A mains breaker has to sit behind the removable front cover of an electrical cabinet, so that its lever shows through a window and it comes away with the cover. The breaker's body is 36 mm wide, 82 mm long and 44 mm deep, with terminals at both ends of its length, a nose 16 mm further forward and two M4 threads in its back, 22 mm to each side of the middle along the length; it weighs 250 g. The plastic window is held by four M4 screws on a 66 mm square about the same middle, with nuts behind the cover, and the cover's inner face is the datum for depth; 5 are needed a year. The breaker switches 230 V mains, and the cover is painted steel with an earth stud.

I let the window's own screws hold the bracket too, so the cover needs no more holes. That asks for feet under the four nuts and a trough between them: a hat section, bent from 2 mm S235 after laser cutting.

The trough is 44 mm wide inside, which leaves 4 mm beside the breaker. It is 45 mm deep, so the body stops 1 mm behind the cover while the nose stands 15 mm forward of the cover's inner face, through the window.

The bracket is 78 mm long against the breaker's 82, so both ends with their terminals stay open for the cables. The feet reach 39 mm from the middle, and their holes at 33 mm leave the nuts clear of the bends.

There are four bends. At the last one the first leg stands in the way of a straight punch, so a gooseneck punch is used. Powder coat protects the steel. Coated all over, though, the bracket has no sure path to earth, and a mains wire that comes loose could make it and the window's screws live. The window's screws can't be trusted to press the feet onto the cover for this, since they also clamp the window's plastic, which creeps. So one side of the trough has a 4.5 mm hole in its middle, for an M4 button-head earth screw whose 2.2 mm head fits in the 4 mm beside the breaker. A 2.5 mm² lead goes from this screw to the cover's earth stud. The coat is kept off round the hole on the outside, where the lead's ring terminal sits, and on the feet under the nuts, so that the window's screws are earthed too. This contact under the nuts may weaken as the plastic creeps, but the screws' heads are too small to need a surer one.

CAD program (build123d, mm):

```python
"""Breaker bracket. Its feet lie on the cover's inner face, at z = 0, under the nuts of the window."""

from types import SimpleNamespace as Sizes
from build123d import *

CUT = Mode.SUBTRACT
RIGHT = (1, 0, 0)
REAR = (0, 1, 0)
UP = (0, 0, 1)
DOWN = (0, 0, -1)
SIDES = (-1, 1)
CLEAR = {3: 3.4, 4: 4.5, 5: 5.5, 6: 6.6, 8: 9, 10: 11, 16: 17.5}
CABINET_T = 2
BREAKER = Sizes(box=(36, 82, 44), nose=(45, 16), bolt=4, holes=(0, 22))  # DIN 43880, two modules behind the cover
BREAKER_WINDOW = Sizes(flange=78, bolts=66, box=(50, 58, 24), wall=4, flap=3)
BREAKER_BRACKET = (44, BREAKER.box[2] + 1)  # its inner width and depth


def shape(corners, plane=Plane.XY):
    """A sketch through corners (u, v), or (u, v, radius)."""
    with BuildSketch(plane) as sketch:
        Polygon(*[c[:2] for c in corners], align=None)
        for c in corners:
            if len(c) > 2 and c[2]:
                fillet(sketch.vertices().sort_by_distance((c[0], c[1], 0))[0], c[2])
    return sketch.sketch


def bent(line, t, r=None):
    """The corners of a sheet's section: one face follows line, the metal lies to its left, and bends have the inner radius r."""
    r, points = r or t, [Vector(*p) for p in line]
    ways = [(b - a).normalized() for a, b in zip(points, points[1:])]
    near, far = [], []
    for p, a, b in zip(points, [ways[0], *ways], [*ways, ways[-1]]):
        turn, q = a.cross(b).Z, p + Vector(-a.Y - b.Y, a.X + b.X) * (t / (1 + a.dot(b)))
        radii = (0, 0) if abs(turn) < 1e-9 else (r + t, r) if turn > 0 else (r, r + t)
        near.append((p.X, p.Y, radii[0]))
        far.append((q.X, q.Y, radii[1]))
    return near + far[::-1]


def prism(corners, axis, start, end, mode=Mode.ADD):
    """Extrudes corners along axis from start to end; they are (y, z) for "x", (x, z) for "y" and (x, y) for "z"."""
    plane, way = {"x": (Plane.YZ.offset(start), RIGHT), "y": (Plane.XZ.offset(-start), REAR), "z": (Plane.XY.offset(start), UP)}[axis]
    extrude(shape(corners, plane), amount=end - start, dir=way, mode=mode)


def pegs(d, points, way, length, mode=Mode.ADD):
    add([Solid.make_cylinder(d / 2, length, Plane(p, z_dir=way)) for p in points], mode=mode)


def drilled(d, points, way, depth):
    pegs(d, points, way, depth, CUT)


def square_of(side, centre=(0, 0)):
    return [(centre[0] + s * side / 2, centre[1] + t * side / 2) for s in SIDES for t in SIDES]


def fixings(unit, place=(0, 0)):
    a, b = unit.holes
    return sorted({(place[0] + s * a, place[1] + t * b) for s in SIDES for t in SIDES})


def level(points, z):
    return [(x, y, z) for x, y in points]


(w, deep), half, t = BREAKER_BRACKET, BREAKER_WINDOW.flange / 2, CABINET_T
with BuildPart() as part:
    prism(bent([(half, 0), (w / 2, 0), (w / 2, -deep), (-w / 2, -deep), (-w / 2, 0), (-half, 0)], t), "y", -half, half)
    drilled(CLEAR[4], level(square_of(BREAKER_WINDOW.bolts), 0), DOWN, t)
    drilled(CLEAR[BREAKER.bolt], level(fixings(BREAKER), -deep), DOWN, t)
    drilled(CLEAR[4], [(w / 2, 0, -deep / 2)], RIGHT, t)  # for the earth screw; no coat round it on the outside, nor on the feet under the nuts

result = part.part
```
